The keyboard tray of an operator's console needs a front edge. It keeps the keyboard from sliding off, serves as the pull, hides the tray's slides and stops the tray when it is pushed in.

Heights are from the tray's upper surface. The tray is 1.5 mm sheet with a front flange that reaches 33 mm down. Two M4 screws come through this flange from behind, 250 mm either side of the middle and 20 mm down, and enter the edge by 4 mm. The slides stand outside the tray, 357 to 370 mm from the middle, and reach from 6.5 to 33.5 mm down; their front ends meet the back of the edge. The console's posts leave 740 mm. The keyboard's front is 11 mm high.

No screw may show in front. Twelve a year.

One plain bar can do all four jobs, so I saw it from 10 mm flat 6063 bar and anodise it.

It is 738 mm long, 1 mm clear of each post, and so covers the ends of both slides, but for 0.5 mm at the bottom and 1 mm at the outer side, and meets them when the tray shuts. The stop needs no extra piece.

The height is 49 mm. Of this, 16 stand above the tray, 5 more than the keyboard's front edge, and 33 reach down to the flange's lower edge.

The two M4 threads are blind and cut from behind. With 5.6 mm of thread and 2.1 mm of core hole beyond it, 2.3 mm of metal stays in front, so the face is unbroken. The 4 mm that the screws enter is one diameter, enough for a hand's pull.

The model, in build123d:

```python
"""Tray lip, centred on the origin: the tray's upper surface lies at z = 8.5, and the lip's back at y = 5."""

from functools import cache
from build123d import *

PITCH = {2: 0.4, 2.5: 0.45, 3: 0.5, 4: 0.7, 5: 0.8, 6: 1, 8: 1.25, 12: 1.75, 16: 2, 24: 3}
BAR = 45
CONSOLE = (830, 935)
TRAY_TOP = 680
TRAY_LIP = (10, 49, 16)
SLIDE_Z = 660
LIP_BOLTS = (-250, 250)
X, Y, Z = Vector(1, 0, 0), Vector(0, 1, 0), Vector(0, 0, 1)
CUT = Mode.SUBTRACT
ON = (Align.CENTER, Align.CENTER, Align.MIN)


def at(x, y, z, up=Z, side=None):
    """A place whose z points along up, and whose x along side."""
    up = Vector(up)
    return Location(Plane((x, y, z), x_dir=side or (Y if abs(up.X) > 0.9 else X), z_dir=up))


def rods(points, way, d, length, mode=Mode.ADD):
    with Locations(*[at(*p, way) for p in points]):
        Cylinder(d / 2, length, align=ON, mode=mode)


def drill(points, way, d, depth):
    rods(points, way, d, depth, CUT)


def tap(points, way, m, depth):
    """Blind thread, with three pitches of core hole behind it."""
    drill(points, way, round(m - PITCH[m] + 0.01, 1), depth + 3 * PITCH[m])
    drill(points, way, m, depth)


@cache
def make_tray_lip():
    t, h, above = TRAY_LIP
    with BuildPart() as lip:
        Box(CONSOLE[0] - 2 * BAR - 2, t, h)
        tap([(x, t / 2, h / 2 - above - TRAY_TOP + SLIDE_Z) for x in LIP_BOLTS], -Y, 4, 5.6)
    return lip.part


result = make_tray_lip()
```
